This part carries a NEMA 23 stepper of about 1 kg and 2 N m on a moving axis that accelerates at 3 m/s². It mounts on a belt box, whose outer face is the datum. A 12 mm shaft ends 17 mm out, and a coupling 25 mm across covers 7 to 37 mm, with clamp screws at 12 and 32 mm that a key must reach from one side. For centring, the box has a recess 25 mm across and 2.2 mm deep; around it are five M3 threads on a 52 mm circle. The motor has a 38.1 mm pilot, four holes on a 47.14 mm square and an 8 mm shaft 21 mm long. Its plug should be able to point in various directions. In one place a fixed box passes 52 mm from the shaft's axis. Yearly need: 400.

The bracket rides along, so it should be light as well as stiff. Its length is 44 mm: the motor's shaft then ends at 23 mm, 6 mm from the other shaft, and fills the coupling's outer hub.

The flange is two 58 mm squares, one turned by 45 degrees. That puts metal around eight 5.2 mm holes on the motor's 66.7 mm circle and little between them. The motor can be turned in steps of 45 degrees, so its plug can point where the cable comes from. The points reach 39 mm from the axis, 13 mm clear of the passing box.

The outline, the hollow neck and its window suit investment casting in A356 at 400 a year. Only the ends are milled: a 24.96 mm spigot for the box and a 38.15 mm seat for the motor's pilot.

The neck has a 3.5 mm wall around a 37 mm bore. Its window, 34 mm wide and from 7 to 36 mm, shows both clamp screws. Five 6 mm holes in the flange pass the driver for the foot's M3 screws.

The part in build123d (millimetres):

```python
"""Star bracket."""

import math
from build123d import *

CLEARANCE = {3: 3.4, 4: 4.5, 5: 5.5, 6: 6.6}
LEAD_IN, CAST_R = 0.4, 0.7
COVER_HALF = 28.5
SCREW_CIRCLE_R, COVER_SCREWS = 26, 5
PILOT_PLAY = 0.04
COVER_RECESS_D = 25
STAR_BRACKET = dict(length=44, window=34, square=False)  # for the NEMA 23 stepper
BRACKET_FOOT_T, BRACKET_FLANGE_T, BRACKET_CORNER_R = 4, 5, 4
BRACKET_FOOT_Z = (-30.5, 26.5)
BRACKET_NECK_D, BRACKET_BORE_D, BRACKET_SHAFT_HOLE_D, BRACKET_SPIGOT_H = 44, 37, 16, 2
WINDOW_MARGIN, WINDOW_R = 3, 4
BRACKET_DRIVER_D = 6  # holes in the flange: the foot's screws pass on their driver; five lands of the servo's register stand between them
NEMA_PILOT_D, NEMA_SQUARE, MOTOR_HOLE_D = 38.15, 47.14, 5.2  # NEMA 23 face
STAR_SIDE, STAR_CORNER_R = 58, 5
SQUARE_SIDE, SERVO_PILOT_D, SERVO_CIRCLE_D = 72, 50.04, 70  # 60 mm servo face, whose spigot is 50 h7 and 3 high
SERVO_SLOT, SERVO_FLARE, MOTOR_PILOT_DEPTH = 3.5, 5, 3.5
NEMA_CIRCLE_R = NEMA_SQUARE / math.sqrt(2)
SCREW_ANGLES = [-90 + k * 360 / COVER_SCREWS for k in range(COVER_SCREWS)]
SCREW_POINTS = [(SCREW_CIRCLE_R * math.cos(math.radians(a)), SCREW_CIRCLE_R * math.sin(math.radians(a))) for a in SCREW_ANGLES]
UP = (Align.CENTER, Align.CENTER, Align.MIN)
DOWN = (Align.CENTER, Align.CENTER, Align.MAX)


def bore(d, depth):
    Cylinder(d / 2, depth, align=DOWN, mode=Mode.SUBTRACT)


def lead_in(d, size=LEAD_IN):
    Cone(d / 2, d / 2 + size, size, align=DOWN, mode=Mode.SUBTRACT)


def band(x0, x1, y0, y1, radius=0, mode=Mode.ADD):
    with Locations(((x0 + x1) / 2, (y0 + y1) / 2)):
        if radius:
            RectangleRounded(abs(x1 - x0), abs(y1 - y0), radius, mode=mode)
        else:
            Rectangle(abs(x1 - x0), abs(y1 - y0), mode=mode)


def bracket_casting(length, window, square, stock=0.0):
    """The two end faces and the spigot carry the stock."""
    flange_z, neck_r = length - BRACKET_FLANGE_T, BRACKET_NECK_D / 2
    with BuildPart() as part:
        with BuildSketch(Plane.XY.offset(-stock)):
            band(-COVER_HALF, COVER_HALF, *BRACKET_FOOT_Z, BRACKET_CORNER_R)
        extrude(amount=BRACKET_FOOT_T + stock)
        Cylinder(neck_r, flange_z, align=UP)
        Cylinder((COVER_RECESS_D - PILOT_PLAY) / 2 + stock, BRACKET_SPIGOT_H + stock, align=DOWN)
        with BuildSketch(Plane.XY.offset(flange_z)):
            if square:
                RectangleRounded(SQUARE_SIDE, SQUARE_SIDE, BRACKET_CORNER_R)
            else:
                for angle in (0, 45):
                    RectangleRounded(STAR_SIDE, STAR_SIDE, STAR_CORNER_R, rotation=angle)
        extrude(amount=BRACKET_FLANGE_T + stock)
        if square:  # the neck flares behind the servo's recess
            with Locations((0, 0, flange_z)):
                Cone(neck_r, neck_r + SERVO_FLARE, SERVO_FLARE, align=DOWN)
        with Locations((0, 0, length + stock)):
            bore(BRACKET_BORE_D, length - BRACKET_FOOT_T + stock)
            bore(BRACKET_SHAFT_HOLE_D, 2 * length)
        roots = part.edges().filter_by(GeomType.CIRCLE).filter_by(lambda e: e.is_closed and BRACKET_BORE_D / 2 - 0.1 < e.radius < neck_r + 0.1 and e.center().Z < length - 1)
        spigot_root = part.edges().filter_by(GeomType.CIRCLE).filter_by(lambda e: stock and e.is_closed and abs(e.center().Z + stock) < 0.01)
        fillet(roots + spigot_root, CAST_R)
        with BuildSketch(Plane.XZ):
            band(-window / 2, window / 2, BRACKET_FOOT_T + WINDOW_MARGIN, flange_z - (SERVO_FLARE + 1 if square else WINDOW_MARGIN), WINDOW_R)
        extrude(amount=-BRACKET_NECK_D, mode=Mode.SUBTRACT)
    return part.part


def motor_bracket(length, window, square):
    casting, pilot_d = bracket_casting(length, window, square), SERVO_PILOT_D if square else NEMA_PILOT_D
    with BuildPart() as part:
        add(casting)
        chamfer(part.faces().sort_by(Axis.Z)[0].outer_wire().edges(), LEAD_IN)
        with Locations([(x, y, BRACKET_FOOT_T) for x, y in SCREW_POINTS]):
            bore(CLEARANCE[3], BRACKET_FOOT_T)
        with Locations((0, 0, length)):
            with Locations(SCREW_POINTS):
                bore(BRACKET_DRIVER_D, BRACKET_FLANGE_T + SERVO_FLARE)
            bore(pilot_d, MOTOR_PILOT_DEPTH)
            lead_in(pilot_d)
            if not square:
                with PolarLocations(NEMA_CIRCLE_R, 8):
                    bore(MOTOR_HOLE_D, BRACKET_FLANGE_T)
        if square:  # the slots take the NEMA 23 square as well
            with BuildSketch(Plane.XY.offset(length)):
                with PolarLocations((SERVO_CIRCLE_D - SERVO_SLOT) / 2, 4, start_angle=45):
                    SlotCenterToCenter(SERVO_SLOT, MOTOR_HOLE_D)
            extrude(amount=-BRACKET_FLANGE_T, mode=Mode.SUBTRACT)
    return part.part


result = motor_bracket(**STAR_BRACKET)
```
